This part holds a turning hub in the middle of a robot's wrist, between a reducer and a bevel gear.

- Seat: a flat face in an aluminium casting with a 104 H7 bore, 36 mm deep. The face lies in a round room of 170 mm. Heights count from this face toward the reducer.
- The hub has 55 mm journals for two ball bearings of 55 × 80 × 13 mm. Its bevel gear takes about 700 N of tooth force, 52 mm below the face. A smaller bevel pinion runs on bearings inside the hub, and loads it with about 980 N more, 69.5 mm below the face.
- A gear's nose, 50 mm across, dips in from the reducer's side down to 6 mm.
- The reducer's wheels turn at 16 mm, out to 67.5 mm radius.
- Oil must pass between the rooms on both sides, but the core round the shafts must stay dry.
- 300 a year.

The bearings want to be far apart, as both tooth forces hang below them. In this depth their centres come 21 mm apart, and when both forces pull the same way the lower one takes (700 × 47.5 + 980 × 65) / 21 = 4.6 kN, against a static rating of about 13 kN. C45 turned from tube gives firm seats in a soft casting.

The spigot is 104 mm and 32 mm long, under a 140 mm flange. One 80 mm bore size serves both bearings and, at the top, a 50 × 80 × 8 mm seal on the gear's nose. Between the bearings an 8 mm rib, bored 72 mm, backs them and holds the hub's own seal. Here these two seals keep the core dry.

Two 6 mm oil ways run lengthwise through the 12 mm wall, with 3 mm of metal on each side. The collar ends at 14 mm, 2 mm short of the wheels. Six M5 screws sit on the 8 mm flange, so their heads end at 13 mm.

The part in build123d (millimetres):

```python
"""Quill carrier."""

import math
from functools import cache
from typing import NamedTuple
from build123d import *

HERE = Location()
CUT = Mode.SUBTRACT
PITCH = {3: 0.5, 4: 0.7, 5: 0.8, 6: 1, 8: 1.25, 10: 1.5, 12: 1.75, 16: 2, 20: 2.5, 24: 3}
CLEARANCE = {3: 3.4, 4: 4.5, 5: 5.5, 6: 6.6, 8: 9, 10: 11, 12: 13.5, 16: 17.5, 20: 22, 24: 26}
COUNTERBORE = {4: 8, 5: 10, 6: 11, 8: 15, 10: 18, 12: 20, 16: 26, 24: 58}
SLIP = 0.04  # comes off a spigot or shaft that slides into an H7 bore
PRESS = 0.016


def polar(r, angle):
    return r * math.cos(math.radians(angle)), r * math.sin(math.radians(angle))


def circle_of(count, pcd, start=None):
    return [polar(pcd / 2, (180 / count if start is None else start) + 360 * k / count) for k in range(count)]


def chamfered(points):
    """A turned profile of (radius, z); a third number is the chamfer at that corner."""
    out = []
    for before, (r, z, *c), after in zip(points[-1:] + points[:-1], points, points[1:] + points[:1]):
        out += [(r + (p[0] - r) * c[0] / math.dist(p[:2], (r, z)), z + (p[1] - z) * c[0] / math.dist(p[:2], (r, z))) for p in (before, after)] if c else [(r, z)]
    return out


class Bolts(NamedTuple):
    """Like screws. Each place lies under a head, with z out of the work; grip is the length clamped."""
    size: int
    length: int
    grip: float
    places: list
    fine: float = None  # the pitch, if it isn't the coarse one

    def on(self, *frames):
        return self._replace(places=[frame * at for frame in frames for at in self.places])

    @property
    def pitch(self):
        return self.fine or PITCH[self.size]

    @property
    def thread(self):
        return math.ceil(self.length - self.grip + 2 * self.pitch)

    @property
    def drilled(self):
        return self.thread + 2 * self.pitch


def bolts(size, length, grip, at, spots=((0, 0),), fine=None):
    return Bolts(size, length, grip, [at * Pos(x, y, 0) for x, y in spots], fine)


QUILL_CARRIER_OD = 104
QUILL_CARRIER_BOLTS = bolts(5, 20, 8, Pos(0, 0, 8), circle_of(6, 124))
TRUNNION_BEARING = (60, 85, 13)
A4_OIL_WAY = 6
A4_OIL_WAYS = circle_of(2, 92)
BEARINGS = {"6704": (20, 27, 4), "6004": (20, 42, 12), "6906": (30, 47, 9), "6908": (40, 62, 12), "6810": (50, 65, 7), "6911": (55, 80, 13), "6912": TRUNNION_BEARING, "6814": (70, 90, 10), "6816": (80, 100, 10),
            "6824": (120, 150, 16), "22210": (50, 90, 28), "5008": (40, 68, 38)}
HUB_SEAL = (55, 72, 8)
CARTRIDGE_BORE, CARRIER_BORE = ((BEARINGS[number][1] - PRESS) / 2 for number in ("6004", "6911"))
QUILL_CARRIER_PROFILE = chamfered([(CARRIER_BORE, -32, 0.5), (QUILL_CARRIER_OD / 2 - SLIP / 2, -32, 1), (QUILL_CARRIER_OD / 2 - SLIP / 2, 0), (70, 0, 0.5), (70, 8, 0.5), (52, 8), (52, 14, 0.5),
                                   (CARRIER_BORE, 14, 0.5), (CARRIER_BORE, -11), (HUB_SEAL[1] / 2, -11, 0.5), (HUB_SEAL[1] / 2, -19), (CARRIER_BORE, -19)])


def outline(points):
    """A sketch from corners (x, y); a third number rounds that corner."""
    edges, ends = [], []
    for before, (x, y, *r), after in zip(points[-1:] + points[:-1], points, points[1:] + points[:1]):
        corner = Vector(x, y)
        if r and r[0]:
            u, v = ((Vector(*p[:2]) - corner).normalized() for p in (before, after))
            half = math.acos(u.dot(v)) / 2
            ends.append([corner + way * (r[0] / math.tan(half)) for way in (u, v)])
            edges.append(Edge.make_three_point_arc(ends[-1][0], corner + (u + v).normalized() * (r[0] / math.sin(half) - r[0]), ends[-1][1]))
        else:
            ends.append([corner, corner])
    edges += [Edge.make_line(a[1], b[0]) for a, b in zip(ends, ends[1:] + ends[:1]) if (a[1] - b[0]).length > 1e-6]
    return Face(Wire(edges))


def turned(profile, at=HERE, mode=Mode.ADD, arc=360):
    """Revolves a profile of (radius, z) about z."""
    return revolve(at * Rot(90, 0, 0) * outline(profile), Axis.Z.located(at), arc, mode=mode)


def disc(d, z0, z1, at=HERE, mode=Mode.ADD, spots=((0, 0),)):
    with Locations(*[at * Pos(x, y, (z0 + z1) / 2) for x, y in spots]):
        return Cylinder(d / 2, abs(z1 - z0), mode=mode)


def holes(places, profile):
    tool = Solid.revolve(Rot(90, 0, 0) * outline(profile), 360, Axis.Z)
    add([at * tool for at in places], mode=CUT)


def clear_holes(screws, sunk=0):
    """Clearance holes; sunk is the depth of their counterbores."""
    r, head = CLEARANCE[screws.size] / 2, COUNTERBORE.get(screws.size, 0) / 2
    holes(screws.places, [(0, -screws.grip - 1), (r, -screws.grip - 1), *([(r, 0), (head, 0), (head, sunk), (0, sunk)] if sunk else [(r, 1), (0, 1)])])


@cache
def make_quill_carrier():
    with BuildPart() as carrier:
        turned(QUILL_CARRIER_PROFILE)
        clear_holes(QUILL_CARRIER_BOLTS)
        disc(A4_OIL_WAY, -40, 20, mode=CUT, spots=A4_OIL_WAYS)
    return carrier.part


result = make_quill_carrier()
```
